- A grip for lifting a sheet-metal strainer box out of a water tank through a hatch.
- The box weighs 2.1 kg and stands on the tank floor. Its upright front is 150 mm high and slotted from 10 to 80 mm above the floor; the slots must stay open.
- The hatch's rim is 403 mm above the floor. The grip must end within 100 mm of the rim and stay below it.
- A gloved finger must hold it securely.
- Loads: 100 N upward when the box sticks in sludge, and 50 N sideways, square to the box's front.
- It stays in alkaline water at up to 80 °C.
- 120 a year are needed.

The sideways pull decides the thickness. The grip is a flat strip of stainless 304, 50 × 220 × 3 mm, laser-cut and welded upright on the box's front.

It laps the front by 35 mm, from 115 to 150 mm above the floor, which leaves the slots free by 35 mm. Its top then stands at 335 mm, 68 mm under the rim.

A 30 mm hole near the top takes a finger. Its centre is 160 mm above the box's edge, so 50 N bends the strip there with 8,000 N mm. At 3 mm thickness that is 107 MPa. A strip of the box's 1.5 mm sheet would see 427 MPa and stay bent. The 100 N lift is minor, as 10 mm of metal remains on each side of the hole.

The corners are rounded to 10 mm for the hand. A flat piece needs no folding.

The model, in FreeCAD:

```python
"""Screen handle, lying flat about its middle; on the box +y points up, and the origin is 225 mm above the tank floor."""

import FreeCAD as App
import Part
from FreeCAD import Vector

SCREEN_HANDLE = (50, 220, 3)
FINGER_HOLE = 30


def plate(w, h, t, holes, r):
    """Flat piece on z = 0; holes are (diameter, places)."""
    p = Part.makeBox(w, h, t, Vector(-w / 2, -h / 2, 0))
    corners = [e for e in p.Edges if abs(e.CenterOfMass.z - t / 2) < 1e-6]
    p = p.makeFillet(r, corners)
    for d, at in holes:
        for x, y in at:
            p = p.cut(Part.makeCylinder(d / 2, t, Vector(x, y, 0)))
    return p


w, h, t = SCREEN_HANDLE

result = plate(w, h, t, [(FINGER_HOLE, [(0, (h - w) / 2)])], r=10)
Part.show(result)
```
